This wall of a 190 kg tracked robot's welded hull carries one track's running gear. Positions are (y, z) in mm from the middle road wheel and the road; the tail is +y.

- Floor underside z 100; end walls 4.76 thick, their outsides y -520 and 556; 65 mm corners at 45 degrees.
- Deck underside z 390.5, with a seal 2.7 mm high along the inner edge; M5 screws at y -480, -400, -320, -220, -120, -40, 100, 240, 380 and 532.
- Cross-plates 12.7 thick at y -360 and -80; tenons 40 × 3 at z 320, also on the end walls.
- Gearmotor: 115 body, four M8 on 134, at (475, 222).
- Five 22 mm pivot pins from (-390, 134.5), pitch 160; a 10 mm stop pin 36.9 ahead of and 12.9 above each.
- Spring seats: M6 pairs 26 apart, z 190.5, at each wheel.
- Roller pins, 16 mm: (-165, 262), (165, 268).
- Idler: M8 at (-399, 222), (-343, 222); M6 at (-277, 209), (-277, 235).
- Wheels: 190 N each, 80 mm outboard.
- Must offer lifting points, and meet walls before a guard at y 591. 40 a year.

The pins hang their wheels well outboard, so what they need is a thick seat. I take 12.7 mm plate in 5052, which welds well, and laser-cut the outline. Where nothing is mounted, pockets milled 7.7 mm deep from inside leave a 5 mm web and save mass.

The plate stands 8 mm beyond the floor and end walls, as a land for the outside weld. Mortises 3.3 mm deep take the tenons and set the hull square before welding. At the top, a ledge 3 mm wide and 2.7 mm deep seats the seal, while the rest of the edge meets the deck metal to metal and takes ten M5 threads.

Both upper corners grow into ears with 18 mm holes for lifting. The tail ear reaches y = 594, so a flat wall meets it 3 mm before the guard. Pin seats and threads are finished in a jig on the welded hull, because welding would pull them out of line.

The model, in FreeCAD:

```python
"""Left side plate. Its x is the robot's y, its y the robot's z; its z runs outward from the inner face."""

import FreeCAD as App
import Part
from FreeCAD import Vector
from math import cos, radians, sin, tan

PLATE = 12.7
DECK_T = 9.53
TUB_T = 4.76
GASKET_SEAT = 2.7
RIM_LEDGE = 3
PITCH = {3: 0.5, 4: 0.7, 5: 0.8, 6: 1, 8: 1.25, 10: 1.5, 12: 1.5, 16: 1.5}  # ISO 261; M12 and M16 are gland threads, EN 60423
CLEAR = {3: 3.4, 4: 4.5, 5: 5.5, 6: 6.6, 8: 9, 10: 11, 16: 16.5}  # ISO 273; the 16.5 is for gland threads
DOWEL_PRESS = 0.03
DECK_Z = 400
BELLY_Z = 100
NOSE_Y = -520
TAIL_Y = 556
RIM_Z = DECK_Z - DECK_T
CHIN = 65
WELD_LAND = 8
EAR_R, EAR_OUT, TAIL_EAR_OUT, EAR_HOLE = 26, 16, 22, 18
DECK_SCREW_Y = (-480, -400, -320, -220, -120, -40, 100, 240, 380, 532)
TURRET_Y = -220
SIDE_WEB, SIDE_POCKETS = 5, {(294, 362): [(-490, -385), (-335, -105), (-55, 200), (215, 520)], (210, 272): [(-255, -195), (-135, 135), (195, 385)]}  # z: y
BULKHEAD_Y = (TURRET_Y - 140, TURRET_Y + 140)
TENON_Z, TENON_W, TENON_L, TENON_PLAY = 320, 40, 3, 0.3  # they set the end walls and bulkheads for welding
CARCASS = 8
CLEAT = 12
WHEEL_D = 146
TYRE_GIVE = 0.5
AXLE_Z = CARCASS + CLEAT + WHEEL_D / 2 - TYRE_GIVE
WHEEL_Y = [160 * k for k in range(-2, 3)]
IDLER_AT = (-481, 222)
SPROCKET_AT = (475, 222)
ROLLER_AT = [(-165, 262), (165, 268)]
PIVOT = (-70, 42)
PIVOT_SEAT = 22
REBOUND_D = 10
REBOUND_X = -108
REBOUND_BUFFER = (18, 20)
DROOP = 6
SPRING_L = 66
SPRING_FOOT = 24
SEAT_H = 16
SEAT_SCREW = 13
ROLLER_SEAT = 16
SLIDE_SCREWS = (82, 138)
JACK_Y = 204
GEARBOX_D = 115
GEARBOX_PCD = 134


def spots(points, z=0):
    """Places on a level face."""
    return [Vector(x, y, z) for x, y in points]


def polar(r, angle):
    return r * cos(radians(angle)), r * sin(radians(angle))


def ring(pcd, count, z=0, start=0):
    return spots([polar(pcd / 2, start + 360 * k / count) for k in range(count)], z)


def figure(points):
    """A polygon; the third number rounds each corner."""
    arcs = []
    for i, (x, y, r) in enumerate(points):
        corner = Vector(x, y, 0)
        back = (Vector(*points[i - 1][:2], 0) - corner).normalize()
        ahead = (Vector(*points[(i + 1) % len(points)][:2], 0) - corner).normalize()
        half = back.getAngle(ahead) / 2
        reach = r / tan(half)
        middle = (back + ahead).normalize() * (r / sin(half) - r)
        arcs.append((corner + back * reach, corner + middle, corner + ahead * reach))
    edges = []
    for i, arc in enumerate(arcs):
        edges.append(Part.Arc(*arc).toShape())
        edges.append(Part.LineSegment(arc[2], arcs[(i + 1) % len(arcs)][0]).toShape())
    return Part.Face(Part.Wire(edges))


def oblong(w, h, r, x=0, y=0):
    return [(x + u * w / 2, y + v * h / 2, r) for u, v in ((-1, -1), (1, -1), (1, 1), (-1, 1))]


def prism(points, depth):
    return figure(points).extrude(Vector(0, 0, depth))


def tenon_seat(w, h, x, y, depth, relief=5):
    """A rectangular seat with round relief for the tenon's corners."""
    x0, x1, y0, y1 = x - w / 2, x + w / 2, y - h / 2, y + h / 2
    r = relief / 2

    def line(a, b):
        return Part.LineSegment(Vector(*a, 0), Vector(*b, 0)).toShape()

    def arc(a, b, c):
        return Part.Arc(Vector(*a, 0), Vector(*b, 0), Vector(*c, 0)).toShape()

    wire = Part.Wire([
        line((x0, y0), (x1, y0)),
        arc((x1, y0), (x1 + r, y0 + r), (x1, y0 + relief)),
        line((x1, y0 + relief), (x1, y1 - relief)),
        arc((x1, y1 - relief), (x1 + r, y1 - r), (x1, y1)),
        line((x1, y1), (x0, y1)),
        arc((x0, y1), (x0 - r, y1 - r), (x0, y1 - relief)),
        line((x0, y1 - relief), (x0, y0 + relief)),
        arc((x0, y0 + relief), (x0 - r, y0 + r), (x0, y0)),
    ])
    return Part.Face(wire).extrude(Vector(0, 0, depth))


def drill(part, places, d, depth, direction=Vector(0, 0, -1)):
    return part.cut([Part.makeCylinder(d / 2, depth, p, direction) for p in places])


def tap(part, places, m, depth, direction, pitches=3):
    """A blind thread, drilled so many pitches deeper."""
    part = drill(part, places, round(m - PITCH[m] + 0.01, 1), depth + pitches * PITCH[m], direction)
    return drill(part, places, m, depth, direction)


PIVOTS = [(y + PIVOT[0], AXLE_Z + PIVOT[1]) for y in WHEEL_Y]
rebound = App.Rotation(Vector(0, 0, 1), -DROOP).multVec(Vector(REBOUND_X - PIVOT[0], REBOUND_BUFFER[0] / 2, 0))
REBOUNDS = [(x + rebound.x, y + rebound.y) for x, y in PIVOTS]
SEAT_Z = AXLE_Z + SPRING_FOOT + SPRING_L
SEAT_SCREWS = [(y + s * SEAT_SCREW, SEAT_Z + SEAT_H / 2) for y in WHEEL_Y for s in (-1, 1)]
JACK_SCREWS = [(IDLER_AT[0] + JACK_Y, IDLER_AT[1] + s * SEAT_SCREW) for s in (-1, 1)]

nose, tail, keel, ear_z = NOSE_Y - WELD_LAND, TAIL_Y + WELD_LAND, BELLY_Z - WELD_LAND, RIM_Z - EAR_R
plate = prism([(nose - EAR_OUT - 8, RIM_Z, EAR_R - 4), (nose - EAR_OUT - 8, ear_z - 14, EAR_R), (nose, ear_z - 46, 20), (nose, keel + CHIN + 5, 20), (nose + CHIN + 5, keel, 20),
               (tail - CHIN - 5, keel, 20), (tail, keel + CHIN + 5, 20), (tail, ear_z - 46, 20), (tail + TAIL_EAR_OUT + 8, ear_z - 14, EAR_R), (tail + TAIL_EAR_OUT + 8, RIM_Z, EAR_R - 4)], PLATE)
plate = drill(plate, spots([(NOSE_Y - EAR_OUT + 2, ear_z), (TAIL_Y + TAIL_EAR_OUT - 2, ear_z)], PLATE), EAR_HOLE, PLATE)
plate = drill(plate, spots([SPROCKET_AT], PLATE), GEARBOX_D + 0.1, PLATE)
plate = drill(plate, [Vector(*SPROCKET_AT, 0) + p for p in ring(GEARBOX_PCD, 4, PLATE, 45)], 8, PLATE)
plate = drill(plate, spots(PIVOTS, PLATE), PIVOT_SEAT, PLATE)
plate = drill(plate, spots(ROLLER_AT, PLATE), ROLLER_SEAT, PLATE)
plate = drill(plate, spots(SEAT_SCREWS + JACK_SCREWS, PLATE), CLEAR[6], PLATE)
plate = drill(plate, spots([(IDLER_AT[0] + y, IDLER_AT[1]) for y in SLIDE_SCREWS], PLATE), 8, PLATE)
plate = tap(plate, [Vector(y, RIM_Z, PLATE / 2) for y in DECK_SCREW_Y], 5, 12, Vector(0, -1, 0))
plate = drill(plate, spots(REBOUNDS, PLATE), REBOUND_D - DOWEL_PRESS, PLATE)
plate = plate.cut(Part.makeBox(2 * (tail - nose), GASKET_SEAT, RIM_LEDGE, Vector(2 * nose, RIM_Z - GASKET_SEAT, 0)))

recesses = []
for y, t in ((NOSE_Y + TUB_T / 2, TUB_T), *((y, PLATE) for y in BULKHEAD_Y), (TAIL_Y - TUB_T / 2, TUB_T)):
    recesses.append(tenon_seat(t + TENON_PLAY, TENON_W + TENON_PLAY, y, TENON_Z, TENON_L + TENON_PLAY))
for (z0, z1), row in SIDE_POCKETS.items():
    for y0, y1 in row:
        recesses.append(prism(oblong(y1 - y0, z1 - z0, 12, (y0 + y1) / 2, (z0 + z1) / 2), PLATE - SIDE_WEB))
plate = plate.cut(recesses)

result = plate
Part.show(result)
```
